A carbon toe spring pushes lengthwise into a pocket of a polymer sole, with 1,175 N when the user runs. Its cut end must not dig into the pocket. Design the piece between them for the outer toe.

Datum: the top edge of the spring's tip. The tip is 5 mm thick and spans 4.7 to 17.5 mm from the foot's centreline, widening to 20 mm at 24 mm back. The pocket's end wall stands 1.4 mm ahead of the tip. Its roof is 1 mm above the tip there and rises 1.5 degrees rearward. The floor touches the spring's underside. The outer side wall stands 0.2 mm off the spring, the inner one 0.1 mm at the end wall and 0.3 mm at 21 mm back. Round the end wall the radii are 2 mm at the outer corner, 1.4 mm at the inner corner and the floor, and 0.8 mm at the roof.

The piece should be 0.6 mm longer than its space, to keep the sole taut. Weaker feet will have thinner tips in the same pocket. It gets wet with salt water. 2,000 a year.

A small shoe over the tip's end and top does this job. The underside stays bare, so the spring rests straight on the pocket's floor.

The nose is 2 mm thick in a 1.4 mm space, which gives the 0.6 mm of excess length. It spreads 1,175 N over the tip's 12.8 × 5 mm, about 18 MPa, so it is hard polyurethane of 75 Shore D, of the polyether type, since water breaks down the polyester type. The top is 1 mm thick in front and rises at 1.5 degrees with the roof. It runs 21 mm back and gives the glue its area. A 0.9 mm bevel under the nose leads it into the pocket.

It is injection moulded, with 1 degree of draft on the sides and 3 degrees inside the nose. The latter leaves a wedge-shaped gap in front of the tip, 5 mm × tan 3° = 0.26 mm wide at the lower edge. A glue that sets hard must fill it, or the tip's upper edge bears first and digs into the nose. For thinner tips only this small mould changes, while the sole stays the same.

The model, in build123d:

```python
"""Outer toe cap. A shoe over the top and the end of one tip."""

from math import radians, tan
from build123d import *

LEAF_W = 40
TIP_T = 5
TIP_TAPER = [(24, LEAF_W / 2), (0, 17.5)]  # from the tips, half width
TOE_GAP = 9.4
DRAFT = 1
POCKET_CORNER, POCKET_ROOT, POCKET_EAVE = 2, 1.4, 0.8  # radii round the pocket's end wall, which the cap follows: outer corner in plan; inner corner in plan, and floor; roof
TOE_CAP_NOSE, TOE_CAP_T, TOE_CAP_L = 2, 1, 21
ROOF_DRAFT, CAP_DRAFT, CAP_BEVEL = 1.5, 3, 0.9


def outline(corners):
    """A face with corners (u, v, radius); a radius of 0 stays sharp."""
    with BuildSketch() as sketch:
        with BuildLine():
            Polyline([c[:2] for c in corners], close=True)
        make_face()
        for u, v, radius in corners:
            if radius:
                fillet(sketch.vertices().sort_by_distance((u, v, 0))[0], radius)
    return sketch.sketch


def tip_half_width(y):
    (full_y, full), (_, narrow) = TIP_TAPER
    return narrow + (full - narrow) * y / full_y


def drafted(plan, z, height, angle):
    """A plan raised from z, with walls that lean inward."""
    with BuildPart() as prism:
        extrude(Pos(0, 0, z) * plan, height, dir=(0, 0, 1))
        draft(prism.faces().sort_by(Axis.Z)[1:-1], Plane.XY.offset(z), angle)
    return prism.part


def toe_roof(y):
    """A point of the pocket's roof: distance to the rear and height, from the top edge of the tip."""
    return y, TOE_CAP_T + (y + TOE_CAP_NOSE) * tan(radians(ROOF_DRAFT))


def cap_seat(thickness, nose, length):
    """Side view of a cap's underside, from the top edge of the leaf's end: the bevel that leads its nose in, then that end and the leaf's top."""
    return [(-nose, CAP_BEVEL - thickness), (CAP_BEVEL - nose, -thickness), (-thickness * tan(radians(CAP_DRAFT)), -thickness), (0, 0), (length, 0)]


front = -TOE_CAP_NOSE
plan = [(TOE_GAP / 2, front, POCKET_ROOT), (tip_half_width(front), front, POCKET_CORNER), (tip_half_width(TOE_CAP_L), TOE_CAP_L, 0), (TOE_GAP / 2, TOE_CAP_L, 0)]
section = [(*toe_roof(TOE_CAP_L), 0), (*toe_roof(front), POCKET_EAVE), *[(y, z, 0) for y, z in cap_seat(TIP_T, TOE_CAP_NOSE, TOE_CAP_L)]]
with BuildPart() as cap:
    extrude(Plane.YZ * outline(section), LEAF_W / 2, both=True)
    add(drafted(outline(plan), -TIP_T, 10, DRAFT), mode=Mode.INTERSECT)

result = cap.part
```
